Please design the seal between a robot's junction box and its connector plate. The box is folded from 2 mm steel; its open rim is a rectangle of 340 × 292 mm over the outside, with nearly sharp welded corners. The plate is 346 × 298 mm with 4 mm corner radii. Four spacers, centred 140 mm and 118 mm from the middle and 10 mm across flats, hold the plate 2 mm off the rim, whatever the seal does.

The box holds circuit boards and stands in an industrial hall at 5 to 40 °C. Fitters open it for repairs, and the seal should stay with the plate when they do. Quantity: 300 a year.

The spacers set a fixed 2 mm gap, so the seal's own thickness decides the squeeze. Sheet of 3 mm is pressed by a third, which closed-cell foam gives without bowing the plate. Closed cells also keep water from creeping through the cut edge.

The outline follows the plate, 346 × 298 mm with 4 mm corners, so a fitter can line it up by eye when gluing it on. The frame is 10 mm wide. The 2 mm rim then lands with 3 mm of foam outside it and 5 mm inside, enough for a plate that sits slightly off centre. The window stays well clear of the spacers.

It is laser-cut in one piece from sheet. That needs no die at 300 a year, and leaves no joint at the corners where a strip would leak.

The part in FreeCAD (millimetres):

```python
"""Box gasket."""

import FreeCAD as App
import Part
from FreeCAD import Vector

BOX_HALF_W = 170
BOX_HALF_H = 146
GASKET_T = 3
GASKET_W = 10
PANEL_LAP = 3


def centred(length, width, height, r):
    block = Part.makeBox(length, width, height, Vector(-length / 2, -width / 2, 0))
    upright = [e for e in block.Edges if abs(e.CenterOfMass.z - height / 2) < 1e-6]
    return block.makeFillet(r, upright)


PANEL_SIZE = (2 * (BOX_HALF_W + PANEL_LAP), 2 * (BOX_HALF_H + PANEL_LAP))

plate = centred(*PANEL_SIZE, GASKET_T, 4)
window = centred(*[side - 2 * GASKET_W for side in PANEL_SIZE], GASKET_T, 4)

result = plate.cut(window)
Part.show(result)
```
